The operator steers a slab lifter by a handlebar on two sliding rods. Each rod runs beside a fixed 25 mm tube, and this block joins the two at the tube's front end. One design must serve left and right: 600 a year, two per lifter.

Datum is the tube's axis and its front end.
- Sliding rod: parallel, 31 mm outward at the same height. It runs in a plastic bush 29 mm across, with 43.3 mm between the bush's collar and its snap barb.
- Cross tube to the opposite block: comes from the inner side, 18 mm behind the tube's end. Its shoulder stops 23 mm from the axis, and its end, 23.05 mm across and 8 mm long, is pressed in.
- Valve plate: lies on top, 17 mm above the axis. Two M6 x 40 screws hold it from below, passing through the tube 11 and 29 mm behind its end.

With 200 N on the handlebar, the rod presses on the bush with about 190 N. Rain, slurry and grit are normal here.

A rod that slides beside a fixed tube will jam if the two aren't parallel. Both bores are therefore milled in one set-up, in a single block of 6061-T6, which needs no paint in the wet.

The block is 74 mm wide, 34 mm high and 43 mm long. The length fits between the bush's collar and barb with 0.3 mm to spare, so the bush snaps in and stays. The bush's bore of 29 mm leaves 4 mm of wall to the tube's bore and 2.5 mm above and below.

The tube's bore is 25.1 mm and stops 4 mm short of the front face. That wall locates the tube's end, so the screw holes line up, and keeps grit out at this end; the holes for the handle's lock, further back in the tube, stay open. Two 6.6 mm holes let the M6 screws clamp the valve plate to the block and pin the tube, which the closed bore, 0.1 mm wider, doesn't grip.

The rod's load acts 31 mm beside the tube and tries to roll the block: 190 N × 31 mm = 5.9 N·m. The cross tube, pressed into a seat 8.5 mm deep, resists this. Top and bottom are alike, so the block turned over fits the other side.

The model, in CadQuery:

```python
"""Front block."""

import cadquery as cq

CLEAR = {3: 3.2, 4: 4.5, 5: 5.5, 6: 6.6, 8: 9, 12: 13}
TIE_FRONT = -12
HANDLE_D = 25
ARM_SEAT = HANDLE_D + 0.1
STAY_X, GUIDE_X = 139, 170  # fixed tubes, sliding rods
BLOCK_H = 34
BLOCK_OUT = 190
REAR_BLOCK = (-63, TIE_FRONT)
FRONT_BLOCK = (-838, -795)
STAY_ENDS = (FRONT_BLOCK[0] + 4, REAR_BLOCK[1] - 4)
FRONT_SCREWS = (-823, -805)
BRIDGE_Y, BRIDGE_HALF = -816, 116
BRIDGE_END_D = 23
BRIDGE_SEAT = 8.5
ROD_BUSH_D = 29

# The fixed tube's axis is y; x points outward, and y = 0 is the block's front, 4 mm ahead of the tube's end.
length = FRONT_BLOCK[1] - FRONT_BLOCK[0]
width = BLOCK_OUT - BRIDGE_HALF
centre = (BLOCK_OUT + BRIDGE_HALF) / 2 - STAY_X
rod_x = GUIDE_X - STAY_X

p = (
    cq.Workplane("XY")
    .box(width, length, BLOCK_H)
    .translate((centre, length / 2, 0))
    .edges("|Y")
    .fillet(1.5)
)

# Seat of the fixed tube, blind from the back, and the bore for the rod's bush
p = (
    p.copyWorkplane(cq.Workplane("ZX", origin=(0, length, 0)))
    .pushPoints([(0, 0)])
    .hole(ARM_SEAT, FRONT_BLOCK[1] - STAY_ENDS[0])
)
p = (
    p.copyWorkplane(cq.Workplane("ZX", origin=(rod_x, length, 0)))
    .pushPoints([(0, 0)])
    .hole(ROD_BUSH_D)
)

# A chamfer at the mouth of each hole
p = p.edges(cq.selectors.NearestToPointSelector((0, length, 0))).chamfer(0.5)
p = p.edges(cq.selectors.NearestToPointSelector((rod_x, 0, 0))).chamfer(0.5)

# Clamping screws
p = (
    p.copyWorkplane(cq.Workplane("XY", origin=(0, 0, BLOCK_H / 2)))
    .pushPoints([(0, y - FRONT_BLOCK[0]) for y in FRONT_SCREWS])
    .hole(CLEAR[6])
)

# Seat for the end of the cross tube
p = (
    p.copyWorkplane(
        cq.Workplane("ZY", origin=(BRIDGE_HALF - STAY_X, BRIDGE_Y - FRONT_BLOCK[0], 0))
    )
    .pushPoints([(0, 0)])
    .hole(BRIDGE_END_D, BRIDGE_SEAT)
)

result = p
```
